- 480 a year, for the joints between a drone's hollow arms and its centre plates.
- Job: let an M4 bolt clamp two plates on a hollow arm without crushing it, and keep the arm from shifting.
- Datum: the arm's top face is z = 0, its underside z = -22.
- The arm's walls are 1.8 mm thick. The upper one has an 8.1 mm hole, the lower one a 7.1 mm hole on the same axis.
- Flat plates lie on both faces. Their bolt holes are 4.1 mm, but at half of the joints the lower plate has a 5.4 mm hole with a press-in nut below.
- Clamping force: about 3 kN, from an M4 tightened to 2.4 N m.
- It goes in from above, before the plates, and must not fall out while the frame is put together.
- Dry outdoor use with constant vibration.

The clamping force has to pass from plate to plate through this piece, so its length equals the arm's depth, 22 mm. The two hole sizes invite a step: an 8 mm body with a 7 mm spigot, 1.8 mm long. The shoulder stands on the inside of the lower wall, so the sleeve finds its own depth and cannot drop through. The 0.1 mm clearance in both holes takes adhesive.

The bore is 4.1 mm, the same as in the plates, so that the bolt also locates the arm. A 0.5 mm lead-in at the top helps the bolt enter.

The tightest seat is over the 5.4 mm hole. There the spigot's end, 6.4 mm across inside its 0.3 mm chamfer, has only 9 mm², but the shoulder passes force to the arm's wall over another 11 mm². Together they see about 150 MPa from 3 kN, which 6061-T6 carries. The sleeve is turned from bar and anodised black.

The model, in CadQuery:

```python
"""Root sleeve."""

import cadquery as cq

ARM_SIDE = 22
ARM_WALL = 1.8
ROOT_HOLE = 4.1  # fitted to M4, so that the arms cannot slip between the plates
ROOT_SLEEVE = (8, 7, ROOT_HOLE)
SLEEVE_EDGE = 0.3
SLEEVE_LEAD_IN = 0.5


def turned(profile):
    """The solid that a half section of (radius, z) sweeps about z."""
    return cq.Workplane("XZ").polyline(profile).close().revolve(360, (0, 0), (0, 1))


def crush_sleeve(d, spigot, bore, length=ARM_SIDE):
    """Its top is z = 0; it drops in until its shoulder stands on the wall below."""
    step, edge = ARM_WALL - length, SLEEVE_EDGE
    return turned([(bore / 2, -length), (spigot / 2 - edge, -length), (spigot / 2, edge - length), (spigot / 2, step), (d / 2, step), (d / 2, -edge), (d / 2 - edge, 0),
                   (bore / 2 + SLEEVE_LEAD_IN, 0), (bore / 2, -SLEEVE_LEAD_IN)])


result = crush_sleeve(*ROOT_SLEEVE)
```
